This conductor joins the first low-voltage coil terminal of a 315 kVA transformer to the flexible tail that leads to its bushing. It carries 152 A continuously and 3.8 kA for 2 s.

The datum is the terminal's upper hole. The terminal is a flat copper end 25 mm wide, with two 11 mm holes, the second 30 mm below the first; it overlaps the conductor for 55 mm. The tail's lug has two holes for M10, 112.5 mm lower and 140 and 170 mm to the side. Terminal and lug both seat on the face toward the core, in one plane.

An insulating post 40 mm wide supports that same face, with its axis 72.5 mm to the side. A cleat presses on the other face; its bolt passes 26 mm below the line of the lug's holes. The next conductor drops 45 mm away on the far side, and then runs 52 mm below this one.

Surroundings are hot, dry air. One per transformer, 300 a year.

Both joints and the post lie in one plane, so a flat bar bent once on edge connects them without a twist or an extra joint. I use 25 × 5 mm copper, which matches the terminal's width.

The current density is 152 / 125 = 1.2 A/mm², and 152 / 70 = 2.2 A/mm² beside a hole. In a fault, 30 A/mm² for 2 s warms the bar by about 30² × 0.029 × 2 / 3.45 = 15 K.

The bend has a radius of 62.5 mm along the bar's middle. Its outer edge stretches by 12.5 / 62.5 = 20%, which soft copper takes. The bend begins 62.5 mm from the upper end, so the 55 mm overlap with the terminal stays straight and flat.

Each end has two 11 mm holes, 12.5 and 42.5 mm from the tip. Two bolts press the joint over its length and keep it from turning.

CAD program (FreeCAD, mm):

```python
"""LV bar a. The origin is the middle of its upper end, 12.5 above the datum hole, on the face toward the core; +y is up."""

import math

import FreeCAD as App
import Part
from FreeCAD import Vector

LIMB_PITCH = 410
BAR_W = 25
BAR_T = 5
BAR_R = 62.5
BAR_END_X = -615
BAR_TOP_Z = 890
BAR_FIRST_Z = 765
BAR_PITCH = 52
BAR_HOLES = (12.5, 42.5)  # from the end, as in a bar end 25 of DIN 43673
TERMINAL_X = 22.5
CLEAR = {4: 4.5, 5: 5.5, 8: 9, 10: 11, 12: 14, 16: 18}
LIMB_XS = (-LIMB_PITCH, 0, LIMB_PITCH)
BAR_XS = [x + side * TERMINAL_X for x in LIMB_XS for side in (-1, 1)]
BAR_ZS = [BAR_FIRST_Z - k * BAR_PITCH for k in range(len(BAR_XS))]
k = 0

run, drop = BAR_XS[k] - BAR_END_X, BAR_TOP_Z - BAR_ZS[k]

# both bend radii share one centre
centre = Vector(-BAR_R, BAR_R - drop, 0)
outer = BAR_R + BAR_W / 2
inner = BAR_R - BAR_W / 2
diagonal = Vector(math.sqrt(0.5), -math.sqrt(0.5), 0)

p1 = Vector(-BAR_W / 2, 0, 0)
p2 = Vector(BAR_W / 2, 0, 0)
p3 = centre + Vector(outer, 0, 0)
p4 = centre + Vector(0, -outer, 0)
p5 = Vector(-run, -drop - BAR_W / 2, 0)
p6 = Vector(-run, -drop + BAR_W / 2, 0)
p7 = centre + Vector(0, -inner, 0)
p8 = centre + Vector(inner, 0, 0)

outline = Part.Wire([
    Part.LineSegment(p1, p2).toShape(),
    Part.LineSegment(p2, p3).toShape(),
    Part.Arc(p3, centre + diagonal * outer, p4).toShape(),
    Part.LineSegment(p4, p5).toShape(),
    Part.LineSegment(p5, p6).toShape(),
    Part.LineSegment(p6, p7).toShape(),
    Part.Arc(p7, centre + diagonal * inner, p8).toShape(),
    Part.LineSegment(p8, p1).toShape(),
])
bar = Part.Face(outline).extrude(Vector(0, 0, BAR_T))

for along in BAR_HOLES:
    for x, y in ((0, -along), (along - run, -drop)):
        bar = bar.cut(Part.makeCylinder(CLEAR[10] / 2, BAR_T + 2, Vector(x, y, -1)))

result = bar
Part.show(result)
```
